We need the housing for the wheel and lift drivers of a concrete grinding robot. It opens sideways, and fine conductive-when-damp dust must stay out.

Datum: middle of the mouth, u to the right, v up, seen from outside.

- A sealing frame 592.9 × 792.9 mm sits inside the mouth.
- The hood lies on top at v +398.5. Its M5 screws come down at u −196.5 and +203.5, 27 mm behind the mouth.
- The battery compartment below uses this housing's underside, at v −398.5, as its ceiling. It runs from u −329.5 to +215.5, is as deep as this housing, and has a top of its own only over its rearmost 40 mm.
- A mounting plate stands on four 20 mm bosses, 12 mm high, at u ±250.5, v +358.5 and −268.5. Plate and equipment weigh about 10 kg; the deepest unit is 130 mm.
- Cables enter from behind through a 160 × 56 mm membrane grommet at u −166.5, v −340.5.

Room: u −329 to +299, and 277 mm deep. 100 a year.

The housing has to be dust-tight, carry 10 kg and close off the compartment below, so I make it a five-sided box folded from one blank of 2 mm DC01. Laser cutting and a press brake suit 100 a year without tooling. The four corners are the only seams, and they are welded shut.

A plain box wouldn't close off the whole compartment below: its underside would end at u −298.5, 31 mm short of the compartment's left side, and leave a slot 31 × 198 mm open to dust. So the bottom wall has a tab there, cut in the same blank, that runs on to u −329, where the room ends. It is 208 mm deep, and so laps 10 mm over the compartment's own top. Its edges are welded to the compartment, which also closes the last 0.5 mm at the left.

Without the tab it measures 597 × 797 mm outside, which leaves 593 × 793 inside for the sealing frame. The depth is 238 mm. Bosses and mounting plate use 14 mm of that, so a 130 mm unit still has ample space in front for plugs and cable bends, and 39 mm stays free behind the box for cables.

The back has one round-ended window, 160 × 56 mm, low down where the leads arrive. The top wall has two 6.4 mm holes for M5 clinch nuts, because 2 mm of sheet is too thin to hold a thread for the hood screws. Inside bend radii are one sheet thickness.

CAD program (build123d, mm):

```python
"""Drive cabinet."""

from math import cos, dist, radians, sin
from build123d import *

HALF = 450
SKIN = 2
TOP_SCREWS, TOP_SCREW_Y = (-330, 70), 415
LEFT_CAB, DRIVE_CAB = (-141.5, 641, 597, 797, 230), (-133.5, 641, 597, 797, 238)
MAINS_CAB = (199, 740, 458, 858, 223)
SET_BACK = 8  # of cabinets that stand behind a hatch
TAB_END, TAB_DEPTH = -329, 208  # the bottom wall runs on to the left over the compartment below, and laps 10 over its top
WINDOW = (160, 56)
WINDOW_UP = 58
CROSSING_X = -300
WINDOWS = ([LEFT_CAB[0] - CROSSING_X], [CROSSING_X - DRIVE_CAB[0]], [-190, 200], [-80])  # across each cabinet
FLOOR_WINDOW = 90
CLINCH = {3: 4.2, 4: 5.4, 5: 6.4, 6: 8.7}  # holes of self-clinching nuts and standoffs
UP, DOWN = (Align.CENTER, Align.CENTER, Align.MIN), (Align.CENTER, Align.CENTER, Align.MAX)
CUT = Mode.SUBTRACT


def facing(at, normal, across):
    return Location(Plane(at, across, normal))


def polar(r, angle, about=(0, 0)):
    return about[0] + r * cos(radians(angle)), about[1] + r * sin(radians(angle))


def side_port(cabinet, side, v, w):
    """A place on a cabinet's side wall that looks inward."""
    return facing((side * cabinet[2] / 2, v, w), (-side, 0, 0), (0, 1, 0))


def window_of(cabinet, u):
    """The cable window: in the back wall, or in the mains cabinet's floor."""
    _, _, _, h, depth = cabinet
    return facing((u, -h / 2, FLOOR_WINDOW - depth), (0, 1, 0), (1, 0, 0)) if cabinet is MAINS_CAB else Pos(u, WINDOW_UP - h / 2, -depth)


def flange(a, b, leg, t=SKIN, angle=90, way=-1, wing=0):
    """A bend and its straight leg on the edge a to b of a sheet that lies left of that edge, between z = 0 and way x t."""
    along = (Vector(*b) - Vector(*a)).normalized()
    section = Plane(a, along.cross(Vector(0, 0, 1)), -along)
    centre = (0, way * 2 * t)
    inner, outer = (polar(r, way * (angle - 90), centre) for r in (t, 2 * t))
    with BuildPart() as fold:
        with BuildSketch(section):
            with BuildLine():
                CenterArc(centre, t, -90 * way, way * angle)
                CenterArc(centre, 2 * t, -90 * way, way * angle)
                Line((0, 0), (0, way * t))
                Line(inner, outer)
            make_face()
        extrude(amount=dist(a, b), dir=along)
        with BuildSketch(section.offset(wing)):
            outline([inner, outer, polar(leg, way * angle, outer), polar(leg, way * angle, inner)])
        extrude(amount=dist(a, b) + 2 * wing, dir=along)
    return fold.part


def outline(points):
    """A polygon, taken anticlockwise, in the sketch that is being drawn."""
    area = sum(a[0] * b[1] - a[1] * b[0] for a, b in zip(points, points[1:] + points[:1]))
    return Polygon(*(points if area > 0 else points[::-1]), align=None)


def tray(w, h, depth, way, t=SKIN, top=None):
    """A sheet with four folded walls, of which the top one may be shorter; its outer face lies on z = 0."""
    u, v = w / 2 - 2 * t, h / 2 - 2 * t
    rim = [(-u, -v), (u, -v), (u, v), (-u, v)]
    with BuildPart() as box:
        with BuildSketch():
            Rectangle(2 * u, 2 * v)
        extrude(amount=way * t)
        for a, b, leg in zip(rim, rim[1:] + rim[:1], (depth, depth, top or depth, depth)):
            add(flange(a, b, leg - 2 * t, t, way=way, wing=t - 0.3))
    return box.part


size = DRIVE_CAB
windows = WINDOWS[1]
top_screws = [x - DRIVE_CAB[0] for x in TOP_SCREWS]
inset = HALF - TOP_SCREW_Y - SET_BACK
port = None
port_d = WINDOW[1]

w, h, depth = size[2:]
with BuildPart() as box:
    add(Pos(0, 0, -depth) * tray(w, h, depth, 1))
    add(Solid.make_box(20 - w / 2 - TAB_END, SKIN, TAB_DEPTH, Plane((TAB_END, -h / 2, -TAB_DEPTH))))  # the tab, rooted 20 into the bottom wall
    for u in windows:
        with BuildSketch(Plane(window_of(size, u))):
            SlotOverall(*WINDOW)
        extrude(amount=SKIN, mode=CUT)
    if port:
        with Locations(side_port(size, *port)):
            Cylinder(port_d / 2, SKIN, align=UP, mode=CUT)
    for u in top_screws:
        with Locations(facing((u, h / 2, -inset), (0, 1, 0), (1, 0, 0))):
            Cylinder(CLINCH[5] / 2, SKIN, align=DOWN, mode=CUT)

result = box.part
```
